This body carries oil between four ports and the sliding spool of a hydraulic valve. Datum: centre of the mounting face, x toward port B, z up.

- M5 screws at (-20.25, ±15.5) and (20.25, ±16.25).
- Ports P (1.25, -10.4), T (1.25, 10.4), A (-7.55, 0), B (9.95, 0), 7.5 mm at most, each with an O-ring 9.25 x 1.78.
- Spool 11.99 mm across, sliding along x at z = 23.5. It needs control edges at x = ±5.5 and ±11.5: P inside, A and B between, T outside. Both its ends must see tank pressure.
- Closures M20 x 1, 7.5 long, at x = ±32.5, with O-rings 18 x 1.5 behind the thread.
- Two M3 nameplate screws on top, at (9.5, -15.5) and (-9.5, 15.5).

350 bar in P, A and B, 210 in T. Oil to 80 °C. Room: 50 wide, 50 high. 60,000 a year.

T is needed at both ends of the bore, but its port is in the middle. Drilling that link would leave plugged holes under pressure, so at this volume I cast the body in grey iron with sand cores. They form five galleries 19 mm across and 4.2 wide, a bridge over the top that joins the T pair, and a duct from port T round the A passage.

Cast edges are too rough to control flow. Two machined grooves, 14 mm across and 6 wide, therefore give all four edges and absorb 0.9 mm of core shift each way. The bore is honed to 12.00, which leaves the spool 5 µm of radial clearance.

A 2 mm drilling from each end reaches the T gallery and puts tank pressure on the spool's ends. The port recesses are 1.35 deep, which squeezes the 1.78 cord by 24%. Pockets open to the sides lower the M5 heads to z = 33.5.

CAD program (CadQuery, mm):

```python
"""Body."""

from math import asin, cos, hypot, sin
import cadquery as cq

BODY_L, BODY_W, BODY_H, AXIS_Z = 65, 43, 47, 23.5
CORNER_R, EDGE_R = 2, 1
POCKET_W, POCKET_FLOOR, POCKET_R = 12.5, 33.5, 1
ROUNDEL_D, ROUNDEL_DEPTH, ROUNDELS = 18, 0.4, [(-15, 18), (15, 18)]
PANEL_W, PANEL_H, PANEL_DEPTH, PANELS = 8.5, 9.2, 1.2, [*ROUNDELS, (0, 33.5)]
BOLT_D, BOLTS = 5.5, [(-20.25, -15.5), (20.25, -16.25), (20.25, 16.25), (-20.25, 15.5)]
PORTS = {"P": (1.25, -10.4), "A": (-7.55, 0), "T": (1.25, 10.4), "B": (9.95, 0)}
PORT_D, PORT_DEPTH, RECESS_D, RECESS_DEPTH = 7, 11, 12.4, 1.35
BORE_D, PITCH = 12, 8.5
GALLERY_D, GALLERY_W, METER_D, METER_W = 19, 4.2, 14, 6
LEG_D, LEG_FLARE_D, LEG_Z = 7, 13, 9
DUCT_W, DUCT_H, DUCT_X, DUCT_Z, DUCT_BEND = 6.4, 8, -17.5, 8.3, 8
BRIDGE_TOP, BRIDGE_W, BRIDGE_R = 41.5, 10, 7.5
VENT_D, VENT_OFFSET = 2, 7.9
NOSE_D = 20
NOSE_PITCH = 1
END_DEPTH = 10.5
SEAL_BORE = 20.3
SEAL_W = 2.1
SEAL_LEAD = 0.4
END_TAP_DEPTH = 9
PLATE_SCREWS = [(9.5, -15.5), (-9.5, 15.5)]
PLATE_TAP_DEPTH, PLATE_DRILL_DEPTH = 6.5, 8
M3 = 3
M3_CORE = 2.5


def rods(d, points, start, end):
    """Upright cylinders at the given points, from one height to another."""
    return cq.Workplane("XY", origin=(0, 0, start)).pushPoints(points).circle(d / 2).extrude(end - start)


def make_gallery(x, leg_y):
    """One cored gallery, with its flared leg if it has one."""
    origin = (x - GALLERY_W / 2, 0, AXIS_Z)
    if leg_y is None:
        profile = cq.Workplane("YZ", origin=origin).circle(GALLERY_D / 2)
    else:
        # local x runs down the leg
        plane = cq.Plane(origin=origin, xDir=(0, leg_y, LEG_Z - AXIS_Z), normal=(1, 0, 0))
        length = hypot(leg_y, LEG_Z - AXIS_Z)
        flare = asin((LEG_FLARE_D - LEG_D) / 2 / length)
        root = asin(LEG_FLARE_D / GALLERY_D) - flare
        root_u, root_v = GALLERY_D / 2 * cos(root), GALLERY_D / 2 * sin(root)
        tip_u, tip_v = length + LEG_D / 2 * sin(flare), LEG_D / 2 * cos(flare)
        profile = (
            cq.Workplane(plane)
            .moveTo(root_u, -root_v)
            .lineTo(tip_u, -tip_v)
            .threePointArc((length + LEG_D / 2, 0), (tip_u, tip_v))
            .lineTo(root_u, root_v)
            .threePointArc((-GALLERY_D / 2, 0), (root_u, -root_v))
            .close()
        )
    return profile.extrude(GALLERY_W).faces("|X").edges().fillet(1)


def make_galleries():
    """Five cored galleries, their flared legs down to the ports, and the bridge between the T galleries"""
    span, height = 4 * PITCH + GALLERY_W, 2 * (BRIDGE_TOP - AXIS_Z)
    opening = (
        cq.Workplane("XY")
        .box(span - 2 * GALLERY_W, BRIDGE_W, height - 2 * GALLERY_W)
        .edges("|Y")
        .fillet(BRIDGE_R - GALLERY_W)
    )
    galleries = (
        cq.Workplane("XY")
        .box(span, BRIDGE_W, height)
        .edges("|Y")
        .fillet(BRIDGE_R)
        .cut(opening)
        .intersect(cq.Workplane("XY").box(span, BRIDGE_W, height, centered=(True, True, False)))
        .translate((0, 0, AXIS_Z))
    )
    for place, leg_y in zip(range(-2, 3), (0, 0, PORTS["P"][1], 0, None)):
        galleries = galleries.union(make_gallery(place * PITCH, leg_y))
    return galleries


def make_duct():
    """The cored way from port T round the A leg"""
    x, y = PORTS["T"]
    path = (
        cq.Workplane("XY", origin=(0, 0, DUCT_Z))
        .moveTo(x, y)
        .lineTo(DUCT_X + DUCT_BEND, y)
        .tangentArcPoint((DUCT_X, y - DUCT_BEND), relative=False)
        .lineTo(DUCT_X, -2)
    )
    return cq.Workplane("YZ", origin=(x, y, DUCT_Z)).slot2D(DUCT_H, DUCT_W, 90).sweep(path)


def with_port_marks(block):
    """Sunk roundels and letter panels, cast in the P side."""
    # local x is up, and the normal points into the block
    side = cq.Workplane("ZX", origin=(0, -BODY_W / 2, 0))
    roundels = (
        side.pushPoints([(z, x) for x, z in ROUNDELS])
        .circle(ROUNDEL_D / 2)
        .extrude(ROUNDEL_DEPTH, taper=10)
    )
    panel_sketch = (
        cq.Sketch()
        .push([(z, x) for x, z in PANELS])
        .rect(PANEL_H, PANEL_W)
        .reset()
        .vertices()
        .fillet(0.6)
    )
    panels = (
        cq.Workplane("ZX", origin=(0, -BODY_W / 2, 0))
        .placeSketch(panel_sketch)
        .extrude(PANEL_DEPTH, taper=10)
    )
    return block.cut(roundels).cut(panels)


def make_bore():
    """The spool's bore, alike at both ends."""
    end = BODY_L / 2
    corners = [
        (0, 0),
        (0, BORE_D),
        (PITCH - METER_W / 2, BORE_D),
        (PITCH - METER_W / 2, METER_D),  # metering edges
        (PITCH + METER_W / 2, METER_D),
        (PITCH + METER_W / 2, BORE_D),
        (end - END_DEPTH, BORE_D),
        (end - END_DEPTH, NOSE_D - NOSE_PITCH),
        (end - END_TAP_DEPTH, NOSE_D - NOSE_PITCH),
        (end - END_TAP_DEPTH, NOSE_D),
        (end - SEAL_W, NOSE_D),
        (end - SEAL_W, SEAL_BORE),
        (end - SEAL_LEAD, SEAL_BORE),
        (end, SEAL_BORE + 2 * SEAL_LEAD),
        (end, 0),
    ]
    half = (
        cq.Workplane("XZ", origin=(0, 0, AXIS_Z))
        .polyline([(x, d / 2) for x, d in corners])
        .close()
        .revolve(360, (0, 0), (1, 0))
    )
    # the spool's ends see tank pressure
    vent = (
        cq.Workplane("YZ", origin=(2 * PITCH, 0, AXIS_Z + VENT_OFFSET))
        .circle(VENT_D / 2)
        .extrude(end - 2 * PITCH)
    )
    return half.union(vent).mirror("YZ", union=True)


block = (
    cq.Workplane("XY")
    .box(BODY_L, BODY_W, BODY_H, centered=(True, True, False))
    .edges("|Z")
    .fillet(CORNER_R)
    .faces(">Z")
    .edges()
    .fillet(EDGE_R)
)
pocket = (
    cq.Workplane("XY")
    .center(0, POCKET_W / 2)
    .slot2D(2 * POCKET_W, POCKET_W, 90)
    .extrude(BODY_H)
    .faces("<Z")
    .edges()
    .fillet(POCKET_R)
)

body = with_port_marks(block).cut(make_galleries()).cut(make_duct()).cut(make_bore())
for x, y in BOLTS:
    turned = pocket if y > 0 else pocket.rotate((0, 0, 0), (0, 0, 1), 180)
    body = body.cut(turned.translate((x, y, POCKET_FLOOR)))
body = (
    body.cut(rods(BOLT_D, BOLTS, 0, BODY_H))
    .cut(rods(PORT_D, list(PORTS.values()), 0, PORT_DEPTH))
    .cut(rods(RECESS_D, list(PORTS.values()), 0, RECESS_DEPTH))
    .cut(rods(M3_CORE, PLATE_SCREWS, BODY_H - PLATE_DRILL_DEPTH, BODY_H))
    .cut(rods(M3, PLATE_SCREWS, BODY_H - PLATE_TAP_DEPTH, BODY_H))
)

result = body
```
